Under the petrol tank of a spraying drone, something must keep the plastic base from chafing on a metal tray. All positions are from the centre of the tank's base.

- The base measures 126 x 236 mm, with its edges rounded at 14 mm radius.
- The gap between tank and tray is 3 mm.
- A fuel cock passes down through a 28 mm hole in the tray at x = 0, y = -90.
- Straps pass through slots in the tray whose inner edges are at x = ±61.25. They must run free.
- The full tank weighs about 3 kg and sees 2.3 g, with engine vibration.
- Petrol may drip on it.
- It must stay put when the tank is lifted off.
- One per machine, 200 a year.

Full tank and manoeuvre together press with 3 x 9.81 x 2.3 = 68 N. Over the base's flat area of about 98 x 208 mm that is only some 3 kPa, so a soft sheet will do. I take 3 mm closed-cell nitrile foam, which bears petrol and doesn't soak it up, with a self-adhesive back to hold it on the tray.

It is die-cut as one flat piece, 118 x 222 mm with 10 mm corners. That supports the whole flat of the base, and the long edges at x = ±59 stop 2.25 mm short of the strap slots. Foam can be cut and stuck to about 1.5 mm in all, so they stay clear. A pad 122 mm wide would leave only 0.25 mm a side, and an edge might stand over a slot and rub its strap. A 28 mm hole matches the one in the tray, so the cock passes through without touching the foam.

CAD program (CadQuery, mm):

```python
"""Fuel pad. x and y are from the centre of the tank's base; z = 0 is the top of the tray, 3 mm below that base."""

import cadquery as cq

FUEL_SIZE = (126, 236, 128)
FUEL_PAD = 3
FUEL_OUTLET = (0, -90)
FUEL_COCK_ROOM = 28

result = (
    cq.Workplane("XY")
    .rect(FUEL_SIZE[0] - 8, FUEL_SIZE[1] - 14)  # the long edges stay clear of the strap slots
    .extrude(FUEL_PAD)
    .edges("|Z")
    .fillet(10)
    .cut(cq.Workplane("XY").center(*FUEL_OUTLET).circle(FUEL_COCK_ROOM / 2).extrude(FUEL_PAD))
)
```
